- The fast shaft in a robot's shoulder joint. It carries the motor's magnets and drives a strain wave reducer.
- Positions along the axis, from the front face of the wave generator:
  - wave generator, bore 19 mm: 0 to 7
  - ball bearing 20 x 32 x 7: 11 to 18
  - magnet ring, bore 40 mm: 24 to 34
  - second bearing, the same: 35.5 to 42.5
  - brake disc, bore 19 mm: 45 to 51.9
  - encoder ring, bore 19.1 mm: 51.9 to 53.9
- A slow cable tube, 14.6 mm across, passes through the middle.
- Torque about 1 N m, from motor or brake; 2,000 rpm.
- The wave generator is pressed on after the bearings and the brake disc, against a support at the far end.
- 200 a year.

Torque is no problem here: 1 N m gives about 1 MPa of shear. The press fits decide the steel. The cable tube wants a 15 mm bore, so only 2 mm of wall is left under the 19 mm hubs. An interference of 0.03 mm squeezes that wall to about 210,000 x 0.03 / 19 = 330 MPa. Mild steel would yield, 42CrMo4 doesn't.

The shaft is turned. Its diameters step up from both ends to the magnets, so everything slides on from its own end: 19.03 mm for the hubs, 20.01 mm for the bearings, 39.95 mm for the bonded magnet ring. Hub and bearing seats are held to js6. Shoulders of 21.4 mm stop the bearings, and a 1.5 mm collar stops the magnets.

The tail ends flush with the encoder ring at 53.9 mm. It can stand on an anvil while the wave generator goes on, which spares the balls.

CAD program (build123d, mm):

```python
"""Large rotor shaft. The wave generator's front face lies at z = -14, and the tail points down, to z = -67.9."""

import math
from typing import NamedTuple
from build123d import *

PRESS = 0.03  # on a steel shaft that is pressed into a steel hub
SEATED = 0.01  # on a shaft under a bearing's inner ring: with js6 it makes a k6 seat
BOND = 0.05  # play of a bonded seat
LEAD_IN = 0.4
BOARD_T = 1.6


def facing(way, at=0.0):
    """The frame on the plane x, y or z = at, looking along way ("+x" ... "-z")."""
    axis = Vector(*[float(way[1] == a) for a in "xyz"])
    return Location(Plane(axis * at, (0, 1, 0) if way[1] == "x" else (1, 0, 0), axis * (1 if way[0] == "+" else -1)))


def polar(radius, angle):
    return radius * math.cos(math.radians(angle)), radius * math.sin(math.radians(angle))


def circle_of(frame, pcd, count, start=0.0):
    return [frame * Pos(*polar(pcd / 2, start + k * 360 / count)) for k in range(count)]


def turned(*points):
    """Half section of a round piece, from (diameter, z) points."""
    with BuildSketch(Plane.XZ) as half:
        with BuildLine():
            Polyline(*[(d / 2, z) for d, z in points], close=True)
        make_face()
    return half.sketch


class Module(NamedTuple):
    """A joint module lies along z: it seats on its link at z = 0, with the output above and the motor below."""

    name: str
    od: float
    bore: float  # for the cables
    size: int  # of the strain wave reducer
    teeth_d: float
    pcd: float  # screws through link, output bearing and circular spline into the housing
    count: int
    screw: float
    screw_l: float
    seat_t: float  # the link's ring
    seat_d: float  # pilot in the link's ring
    flange_d: float
    out_pcd: float
    out_count: int
    out_screw: float
    pilot_d: float
    dowel: float
    race_l: float  # crossed roller bearing
    spline_l: float
    stator_d: float
    stack_l: float
    overhang: float  # end windings
    gap_d: float
    magnet_bore: float
    bearing: tuple  # rotor bearings: number, bore, outside, width
    brake_d: float
    brake_l: float
    small: float  # thread of the screws inside
    post_pcd: float
    motor_nm: float
    brake_nm: float
    rated: float
    peak: float
    grams: tuple  # reducer, motor, brake

    out = property(lambda j: j.seat_t + 1)  # output face
    front = property(lambda j: -j.race_l - j.spline_l)  # housing's face
    wall = property(lambda j: j.front - j.bearing[3])
    stack = property(lambda j: j.wall - 1 - j.overhang)
    back = property(lambda j: j.stack - j.stack_l - j.overhang - 2.5)  # housing's rear face
    shield = property(lambda j: j.back - SHIELD_T)
    rear_bearing = property(lambda j: j.shield + LIP + WAVE_T)
    head = property(lambda j: j.shield - j.brake_l)  # encoder head
    post_l = property(lambda j: j.brake_l + 7)
    board = property(lambda j: j.shield - j.post_l)
    lid = property(lambda j: j.board - BOARD_T - PLUG_ROOM)
    end = property(lambda j: j.lid - CAP_T)
    tube_d = property(lambda j: j.bore + 1.6)
    shaft_bore = property(lambda j: math.ceil(j.tube_d + 0.3) + (j.bore < 10) / 2)
    board_d = property(lambda j: j.od - 3)
    board_hole = property(lambda j: j.bore + 3)
    posts = property(lambda j: circle_of(facing("-z"), j.post_pcd, 3, 60))
    brake_screws = property(lambda j: circle_of(facing("-z"), j.brake_d - 2 * j.small - 1, 2, 90))
    ring = property(lambda j: circle_of(Location(), j.pcd, j.count, 180 / j.count))
    keepers = property(lambda j: circle_of(Location(), j.pcd, 2, 90))  # two screws that keep the module shut on the bench
    out_ring = property(lambda j: circle_of(Location(), j.out_pcd, j.out_count, 180 / j.out_count))
    pin = property(lambda j: [Pos(-j.out_pcd / 2, 0)])


SPIGOT = 3
LIP = 1.2
WAVE_T = 0.8
SHIELD_T = 3
CAP_T = 1.2
PLUG_ROOM = 6
LARGE = Module("Large", od=90, bore=13, size=25, teeth_d=63.5, pcd=80, count=12, screw=4, screw_l=35, seat_t=7, seat_d=68,
               flange_d=62, out_pcd=50, out_count=8, out_screw=5, pilot_d=30, dowel=4, race_l=16, spline_l=9,
               stator_d=70, stack_l=10, overhang=5, gap_d=51, magnet_bore=40, bearing=(6804, 20, 32, 7),
               brake_d=58, brake_l=10, small=3, post_pcd=77, motor_nm=0.75, brake_nm=1, rated=60, peak=102, grams=(760, 260, 130))
j = LARGE

_, bore, _, wide = j.bearing
nose, tail, seat = -j.race_l + 2, j.head + 0.6, j.magnet_bore - BOND
d, hub, shoulder, rear = bore + SEATED, bore - 1 + PRESS, bore + 1.4, j.rear_bearing + wide
with BuildPart() as shaft:
    revolve(turned((j.shaft_bore, nose), (hub - 0.8, nose), (hub, nose - LEAD_IN), (hub, j.front + SPIGOT + 1), (d - 0.4, j.front + SPIGOT + 1), (d, j.front + SPIGOT + 0.6),  # wave generator
                   (d, j.wall), (shoulder, j.wall), (shoulder, j.stack + 1.5), (seat + 3, j.stack + 1.5), (seat + 3, j.stack),  # front bearing, collar
                   (seat, j.stack), (seat, j.stack - j.stack_l), (shoulder, j.stack - j.stack_l), (shoulder, rear),  # magnet ring
                   (d, rear), (d, j.shield - 0.1), (d - 0.4, j.shield - 0.5), (hub, j.shield - 0.5), (hub, tail + LEAD_IN), (hub - 0.8, tail), (j.shaft_bore, tail)), Axis.Z)  # rear bearing, brake hub, encoder

result = shaft.part
```
